Between the copper and the iron of a stepper motor lies one liner per winding slot. Sizes are from the shaft axis and the centrelines of the two poles beside the slot, which stand 30° apart.
- Pole sides: 3.5 from each centreline
- Slot floor: 49 from the axis, square to each pole, so two flats meet in the middle; corners R0.6
- Backs of the pole shoes: 36.9 from the axis, reaching 7.2 from the centreline on one pole and 5.3 on the other
- Core 150 long; end insulators 1.5 thick lie on both its faces
- 1.0 mm enamelled wire is wound tightly against it, then varnished
- 325 V to the iron, 130 °C
- Pushed in from one end
- Thickness takes room from the copper
- 72,000 a year

I make this from 0.5 mm polyester film, drawn hot to the slot's section and cut to length. That is far more than 325 V needs, but the profile keeps its own shape while it is pushed through 150 mm of core.

The section follows both pole sides and the two flats of the floor. Its outer bends are 0.9 mm in radius, larger than the slot's 0.6, so they do not bind in the corners.

At the open side both edges fold over the backs of the pole shoes, out to 6.9 mm from each centreline. These lips hold the innermost wires off the shoes and give whatever closes the slot something to rest on.

It is 153 mm long and stands 1.5 mm out at each end, level with the base of the end insulators. No iron edge is left bare where the wire turns.

CAD program (build123d, mm):

```python
"""Slot liner."""

import math
from build123d import *

SHEET = 0.5
STATOR_SHEETS = 300
CORE_L = STATOR_SHEETS * SHEET
POLES = 12
POLE_STEP = 360 / POLES
POLE_W = 7
SHOE_BACK = 36.9
SHOE_HALF = 6.9
SLOT_FLOOR = 49
LINER_T = 0.5  # thinnest film profile that can be drawn
LINER_R = 0.4
INSULATOR_T = 1.5


def slope(degrees):
    return math.tan(math.radians(degrees))


def turned(x, y, degrees):
    c, s = math.cos(math.radians(degrees)), math.sin(math.radians(degrees))
    return x * c - y * s, x * s + y * c


def mirrored_in_slot(half, apex):
    """Points beside the pole at 0 degrees, the slot's middle, and the same points beside the next pole."""
    return [*half, (apex, apex * slope(POLE_STEP / 2)), *[turned(x, -y, POLE_STEP) for x, y in half[::-1]]]


LINER_LINE = mirrored_in_slot([(SHOE_BACK, SHOE_HALF), (SHOE_BACK, POLE_W / 2), (SLOT_FLOOR, POLE_W / 2)], SLOT_FLOOR)
face_line = LINER_LINE
thickness = LINER_T
inner_radius = LINER_R

with BuildPart() as film:
    with BuildSketch():
        with BuildLine(mode=Mode.PRIVATE) as outer:
            FilletPolyline(*face_line, radius=inner_radius + thickness)
        add(Face(outer.wire().offset_2d(thickness, side=Side.LEFT)))
    extrude(amount=CORE_L + 2 * INSULATOR_T, dir=(0, 0, 1))

result = film.part
```
